A robot hand nods on two short axles, one on each side of its wrist. Distances run outward along the axis from the middle of the hand, in mm.

- Yoke: blind reamed seat for an 8 mm shaft, mouth at 23, floor at 14.5 on the right and 14.8 on the left. Behind the floor is a 1.5 web, and behind that an M3 nut, 2.4 thick, held against turning.
- Hand: ball bearing 8 x 16 x 5, from 24.9 to 29.9; its inner ring is 10.6 across. The bore outside it is 16.4 wide and ends at 32.5. On the left, a shim ring 8 x 10 lies between the inner ring and the axle; it is 0.3 thick as drawn, and is chosen at fitting to take up the scatter between yoke and hand.
- The axle must seat on the floor, hold the bearing's inner ring from outside, and come out with a hexagon key.
- Load at the bearing's middle: 250 N across the axis, when the wrist's drive stalls.
- Quantity: 40 a year.

The load acts 4.4 mm outside the yoke's mouth, so the shaft bends with 250 x 4.4 = 1100 N mm. An 8 mm shaft with a 3.4 mm hole has a section modulus of 48 mm³, which gives 23 MPa. Aluminium 7075 carries that many times over and is lighter than steel on a moving wrist. Being round throughout, the axle is turned from bar and drilled through.

The shank is 7.99 mm thick, to slide into the bearing, and 15.4 long, from the seat's floor to the bearing's outer face, or on the left to the shim's. A collar of 10.4 follows. It presses on the inner ring, on the left through the shim, and stays clear of the rest of the bearing.

The collar's length suits a standard screw. At 5.4 mm, the stack from its end to the far side of the nut is 24.7, so an M3 x 25 fills the nut. Its head stands outside the hand's bore, where a key reaches it. Both ends are chamfered by 0.3.

The part in FreeCAD (millimetres):

```python
"""Bend axle. The origin is on its axis, where the collar meets the shank: 29.9 from the middle of the hand on the right, 30.2 on the left. Z runs outward."""

import FreeCAD as App
import Part
from FreeCAD import Vector

LEAD_IN = 0.3
CLEAR = {2: 2.3, 2.2: 2.5, 2.9: 3.2, 3: 3.4, 4: 4.5, 5: 5.5}  # clearance holes
WRIST_BEARING = (8, 16, 5)
LUG_X = (23.4, 32.5)
LUG_SHOULDER = 1.5  # the bearings go in from outside, and stop on it
AXLE_D, AXLE_COLLAR, AXLE_X = 7.99, 10.4, (14.5, 35.3)  # in 688 bearings; each axle is drawn onto the floor of its seat

BEND_BEARING_X = LUG_X[0] + LUG_SHOULDER + WRIST_BEARING[2]  # their outer faces
AXLE_SHANK = BEND_BEARING_X - AXLE_X[0]
AXLE_SPACER = AXLE_X[1] - AXLE_X[0] - AXLE_SHANK

collar = Part.makeCylinder(AXLE_COLLAR / 2, AXLE_SPACER)
shank = Part.makeCylinder(AXLE_D / 2, AXLE_SHANK, Vector(0, 0, -AXLE_SHANK))
axle = collar.fuse(shank).removeSplitter()

ends = [e for e in axle.Edges
        if abs(e.CenterOfMass.z + AXLE_SHANK) < 1e-4 or abs(e.CenterOfMass.z - AXLE_SPACER) < 1e-4]
axle = axle.makeChamfer(LEAD_IN, ends)

bore = Part.makeCylinder(CLEAR[3] / 2, AXLE_SHANK + AXLE_SPACER, Vector(0, 0, -AXLE_SHANK))
axle = axle.cut(bore)

result = axle
Part.show(result)
```
